- Pushes sauces and syrups up a barrel, and draws the next portion in on the way down.
- Barrel: polished steel, 58 mm bore, upright. It is dry below the piston.
- Rod end: a button 30 mm across and 7 mm thick, on a 16 mm neck 11 mm long, above a 44 mm flange. The rod may run up to 1 mm off the barrel's axis, and must not push the piston sideways.
- Heights from the button's top: at the upper end of travel the barrel's head narrows 38 mm above it. At the lower end the full bore begins 7 mm below it.
- Motion: 300 mm stroke at up to 300 mm/s.
- Load: 7.1 bar above when the outlet is blocked, 1,870 N on the rod; up to 1 bar of suction above it on the way down.
- Product at 5 to 50 °C. Must come off the rod for washing.
- 200 pieces a year.

Running against a dry steel wall without grease calls for PTFE. It swells with heat, so I turn it to 57.3 mm: of the 0.7 mm play, about 0.5 mm is left at 50 °C.

Sealing and centring are left to two O-rings, 18 mm apart. Their grooves have a 52 mm floor, which squeezes a 3.5 mm cord by 14%.

A T-slot, open to one side, slips over the button. It is 1 mm wider all round than button and neck, so the rod can wander without pushing the piston sideways. Inside the barrel the piston can't slide off; outside it comes off by hand. An 8 mm lip takes the pull. The blocked load presses on the slot's roof with 1,870 N / 660 mm² = 2.8 N/mm².

Both grooves lie above the slot, so it doesn't cut the seal. The crown is closed and ends 33 mm above the button, 5 mm short of where the head narrows.

The part in OpenSCAD (millimetres):

```openscad
// Piston. Its crown is closed. It slides sideways onto the rod's button, where the barrel keeps it and its O-rings centre it.
// z = 0 is its underside; the button's top, from which the brief measures heights, is at z = 15.2 when it pushes.

$fn = 96;
eps = 0.01;

BORE = 58;
BUTTON_D = 30;
BUTTON_T = 7;
BUTTON_NECK = 16;
// the piston's T-slot lets it follow the bore
PISTON_FLOAT = 1;
PISTON_END_PLAY = 0.2;
PISTON_LIP = 8;
T_SLOT_W = BUTTON_D + 2 * PISTON_FLOAT;
T_SLOT_THROAT = BUTTON_NECK + 2 * PISTON_FLOAT;
T_SLOT_H = PISTON_LIP + PISTON_END_PLAY + BUTTON_T;
PISTON_D = BORE - 0.7;  // PTFE: about 0.5 of the play is left at 50 C
PISTON_H = 48;
PISTON_CHAMFER = 1;
RING_BORE = 52;
RING_GROOVE = 4.7;
RING_HEIGHTS = [22, 40];

// A standing cylinder with both rims chamfered.
module chamfered_cylinder(d, h, c) {
    rotate_extrude()
        polygon([
            [0, 0], [d / 2 - c, 0], [d / 2, c],
            [d / 2, h - c], [d / 2 - c, h], [0, h]
        ]);
}

module ring_section(d, inside) {
    difference() {
        circle(d = d);
        circle(d = inside);
    }
}

// A slot from the piston's axis out through its +x side.
module side_slot(width) {
    hull()
        for (x = [0, BORE])
            translate([x, 0]) circle(d = width);
}

module piston() {
    difference() {
        chamfered_cylinder(PISTON_D, PISTON_H, PISTON_CHAMFER);

        for (z = RING_HEIGHTS)
            translate([0, 0, z])
                linear_extrude(RING_GROOVE, center = true)
                    ring_section(BORE, RING_BORE);

        // T-slot: the throat for the neck, then the room for the button
        translate([0, 0, -eps])
            linear_extrude(T_SLOT_H + eps)
                side_slot(T_SLOT_THROAT);
        translate([0, 0, PISTON_LIP])
            linear_extrude(T_SLOT_H - PISTON_LIP)
                side_slot(T_SLOT_W);
    }
}

piston();
```
